This lid closes the box that holds a hanging robot's shoulder motor and wiring. Every cable and air line enters through it, and for service the box's shell must lift straight up past it while they stay connected.

Datum: centre of the shell's opening, x lengthwise.
- Shell opening: 167 x 107 mm, inside corner radius 1.5 mm.
- Four posts carry the lid, with M4 threads at x -77.5 and +77.1, each at y -47.1 and +44.5. They are bare aluminium, 12 mm square.
- The box holds 200 V wiring, so the lid must be earthed, through the posts.
- Two M20 cable glands at x 62, y ±18, with 24 mm hexagons and nuts below.
- Three M12 air fittings at y -40, x -58, -38 and -18.
- Loads: fittings being tightened, and pulls on the cables.
- Dry indoor air; the lid is visible.
- Quantity: 300 a year.

A flat plate does everything asked, so it is laser-cut from 1.5 mm DC01 and powder coated, with no bends and no tooling. The coating would insulate the lid from the posts that earth it, so the underside is masked in an 18 mm circle round each post hole, which bares the whole seat of a 12 mm square post, at most 17 mm across its corners.

The shell has to slide up past it. I make the lid 166.2 x 106.2 mm, which leaves 0.4 mm all round in the 167 x 107 mm opening. Its corners have a 1.5 mm radius like the shell's.

The four post holes are 4.5 mm for M4. The gland holes are 20.4 mm and the air holes 12.4 mm, 0.4 mm over their threads, so that the coating doesn't stop a fitting from going in. The glands sit 36 mm apart, which leaves room between hexagons that are about 28 mm across their corners. The fittings are held by nuts from below, so the thin sheet needs no threads.

CAD program (CadQuery, mm):

```python
"""Top panel. The origin is at x = +45 from the centre of the shell's opening, on the lid's underside."""

import cadquery as cq

CLEAR = {3: 3.4, 4: 4.5, 5: 5.5}
BOX_L, BOX_W, BOX_X, SHEET, BEND_R = 170, 110, -45, 1.5, 1.5
PANEL_PLAY = 0.4
TOP_L, TOP_W = (size - 2 * (SHEET + PANEL_PLAY) for size in (BOX_L, BOX_W))  # the top panel lies inside the shell, so that the shell lifts off past it
WALL_T = 3
WALL_Y = BOX_W / 2 - SHEET - WALL_T
POST = 12
POST_X, POST_NEAR, POST_FAR = (BOX_L - POST) / 2 - SHEET, (POST - TOP_W) / 2, WALL_Y - POST / 2
POSTS = [(BOX_X - POST_X, POST_NEAR), (BOX_X + POST_X - PANEL_PLAY, POST_NEAR), (BOX_X + POST_X - PANEL_PLAY, POST_FAR), (BOX_X - POST_X, POST_FAR)]
GLAND_X = 17
GLAND_Y = 18
GLAND_THREAD = 20
AIR_INLETS = [(-103, -40), (-83, -40), (-63, -40)]
BULKHEAD = 12

TOP_PANEL_HOLES = [(CLEAR[4], POSTS), (GLAND_THREAD + PANEL_PLAY, [(GLAND_X, -GLAND_Y), (GLAND_X, GLAND_Y)]), (BULKHEAD + PANEL_PLAY, AIR_INLETS)]

part = (
    cq.Workplane("XY")
    .center(BOX_X, 0)
    .rect(TOP_L, TOP_W)
    .extrude(SHEET)
    .edges("|Z")
    .fillet(BEND_R)
)
for d, points in TOP_PANEL_HOLES:
    part = part.faces(">Z").workplane(origin=(0, 0, 0)).pushPoints(points).hole(d)

result = part
```
